Inside the back of a servo motor, a carrier holds the tachogenerator's stator and a sensor board, and must turn 5° each way for timing before it is clamped. Its datum is the end of a drum, 113 mm wide inside, with eight bosses that are bored to 96.1 mm and hold M4 threads, evenly spaced at 52 mm radius, of which four are free for the carrier and four take long cover screws that pass through it; the cover leaves 117 mm of diameter. The stator stack, 64 mm across with a notch 1.5 mm deep and 2.1 mm wide in its rim, lies from 4 to 14 mm inside the drum, its winding heads are 57 mm across, the board's face stands 5 mm outside the datum on three M3 screws at 38.5 mm radius, and nine 1 mm leads pass side by side on their way to the board, with which they turn, at 51.5 mm radius, midway between two bosses and 22.5° from the top; 3,000 a year.

The shape is a thin flange with a cup and three bosses, which a pressure die gives in A380. The slots are milled and the fits turned: a 96 mm pilot that centres in the drum and lets the carrier rotate, and a 64.06 mm seat for the stack.

- **Cup:** the wall is about 3.5 mm thick. A lip of 60 mm bore stops the stack at 14 mm and clears the winding heads by 1.5 mm all round.
- **Timing:** all eight holes are arc slots, 4.5 mm wide and 5° long each way. The cover's four screws need them as much as the carrier's own, or they would miss their threads once it is turned.
- **Stack's angle:** a 2 mm radial hole through the cup takes a pin into the notch.
- **Board:** three bosses, 2 mm high on the 3 mm flange, set its distance and give the M3 screws 5 mm of metal.
- **Leads:** a notch 12 mm wide runs in from the rim. Its round end lies at 43 mm radius, so it has its full width where the leads pass.

The model, in build123d:

```python
"""Tacho carrier: z = 0 on the drum's end, Z into the drum. Its cable notch is drawn up; in the motor the carrier sits turned by 22.5 degrees about Z."""

from functools import cache
from math import cos, radians, sin
from build123d import *

LEAD = 0.5  # lead-in chamfer
GLUE_PLAY = 0.06  # of a glued round seat
DIE_STOCK = 0.6
CLEARANCE = {2.5: 2.9, 3: 3.4, 4: 4.5, 5: 5.5, 6: 6.6}
DRUM_R = 62
BOSS_CIRCLE_R = 52
FEEDBACK_ANGLE = 112.5
BRAKE_D = 96
CARRIER_R, CARRIER_T, CARRIER_PILOT, CARRIER_HUB_R, CARRIER_HUB, CARRIER_LIP_D = 57, 3, 3, 35.5, 16, 60
TIMING, CABLE_NOTCH_W, CABLE_NOTCH_R = 5, 12, 43  # the carrier turns so many degrees each way
TACHO_D = 64
TACHO_L = 10
TACHO_Z = 4
BOARD_SCREW_R = 38.5
BOARD_SCREW_ANGLE = 30
BOARD_BOSS = 2
BOARD_BOSS_R = 3.5
PIN_D = 2
PIN_L = 6
PIN_PLAY = 0.1
TACHO_NOTCH = 1.5


def polar(r, angle):
    return r * cos(radians(angle)), r * sin(radians(angle))


def bolt_circle(r, count, start=0):
    return [polar(r, start + 360 * k / count) for k in range(count)]


def outline(points, plane=Plane.XY):
    """A polygon; a third number rounds that corner."""
    with BuildSketch() as sketch:
        with BuildLine():
            Polyline([p[:2] for p in points], close=True)
        make_face()
        for x, y, radius in (p for p in points if len(p) == 3):
            fillet(sketch.vertices().sort_by_distance((x, y, 0))[0], radius)
    face = sketch.face()
    return plane * (face if face.normal_at().Z > 0 else -face)


def profile(points):
    """Half the section of a round piece."""
    return outline(points, Plane.XZ)


def stock_on(cut, to_radius):
    """What the lathe takes off a casting: all from the cut out to the free end, and across to to_radius."""
    (first_r, first_z), (_, last_z) = cut[0], cut[-1]
    free = first_z + (5 if first_z > last_z else -5)
    return profile([*cut, (to_radius, last_z), (to_radius, free), (first_r, free)])


def spigot(d, end, shoulder, inside_r, outside_r):
    """The cut along a spigot: its end face, lead-in, diameter and shoulder."""
    lead = LEAD if shoulder > end else -LEAD
    return [(inside_r, end), (d / 2 - LEAD, end), (d / 2, end + lead), (d / 2, shoulder), (outside_r, shoulder)]


def seat(d, mouth, floor, outside_r, lead=LEAD):
    """The cut into a seat: the face round it, lead-in and bore."""
    return [(outside_r, mouth), (d / 2 + lead, mouth), (d / 2, mouth + (lead if floor > mouth else -lead)), (d / 2, floor)]


def radial(angle, r, z):
    """A plane that looks outward, with its X along the motor's axis."""
    return Plane((*polar(r, angle), z), x_dir=(0, 0, 1), z_dir=(*polar(1, angle), 0))


CARRIER_TURN = FEEDBACK_ANGLE - 90
TACHO_STOP = TACHO_Z + TACHO_L
CARRIER_PILOT_CUT = spigot(BRAKE_D, CARRIER_PILOT, 0, 0, CARRIER_R + 1)[1:]
CARRIER_SEAT_CUT = [*seat(TACHO_D + GLUE_PLAY, -CARRIER_T, TACHO_STOP, 0)[1:], (CARRIER_LIP_D / 2 - 0.5, TACHO_STOP)]
BOARD_SCREWS = bolt_circle(BOARD_SCREW_R, 3, BOARD_SCREW_ANGLE)
TIMING_SLOTS = [45 * k - CARRIER_TURN for k in range(8)]
STACK_PIN = radial(90, TACHO_D / 2 - TACHO_NOTCH + 2 * PIN_PLAY, TACHO_Z + TACHO_L / 2)


@cache
def tacho_carrier_casting():
    s = DIE_STOCK
    with BuildPart() as casting:
        revolve(profile([
            (TACHO_D / 2 - s, -CARRIER_T), (CARRIER_R - 0.2, -CARRIER_T), (CARRIER_R, s), (BRAKE_D / 2 + s + 0.1, s, 0.8), (BRAKE_D / 2 + s, CARRIER_PILOT),
            (BRAKE_D / 2 - 2.5, CARRIER_PILOT), (BRAKE_D / 2 - 2.8, 0, 1), (CARRIER_HUB_R + 0.4, 0, 1), (CARRIER_HUB_R, CARRIER_HUB), (CARRIER_LIP_D / 2, CARRIER_HUB),
            (CARRIER_LIP_D / 2 + 0.1, TACHO_STOP - s), (TACHO_D / 2 - s - 0.6, TACHO_STOP - s)]), Axis.Z)
        with BuildSketch(Plane.XY.offset(-CARRIER_T)):
            with Locations(BOARD_SCREWS):
                Circle(BOARD_BOSS_R)
        extrude(amount=-BOARD_BOSS, taper=3)
    return casting.part


with BuildPart() as carrier:
    add(tacho_carrier_casting())
    revolve(stock_on(CARRIER_PILOT_CUT, DRUM_R), Axis.Z, mode=Mode.SUBTRACT)
    revolve(stock_on(CARRIER_SEAT_CUT, 0), Axis.Z, mode=Mode.SUBTRACT)
    with BuildSketch():
        for angle in TIMING_SLOTS:
            SlotArc(Edge.make_circle(BOSS_CIRCLE_R, start_angle=angle - TIMING, end_angle=angle + TIMING), CLEARANCE[4])
        with Locations((0, CABLE_NOTCH_R + CARRIER_R / 2)):
            SlotOverall(CARRIER_R, CABLE_NOTCH_W, rotation=90)
    extrude(amount=CARRIER_T + 1, both=True, mode=Mode.SUBTRACT)
    with Locations(BOARD_SCREWS):
        Hole(3 / 2, CARRIER_T + BOARD_BOSS + 1)
    with Locations(STACK_PIN):
        Hole(PIN_D / 2, PIN_L)

result = carrier.part
```
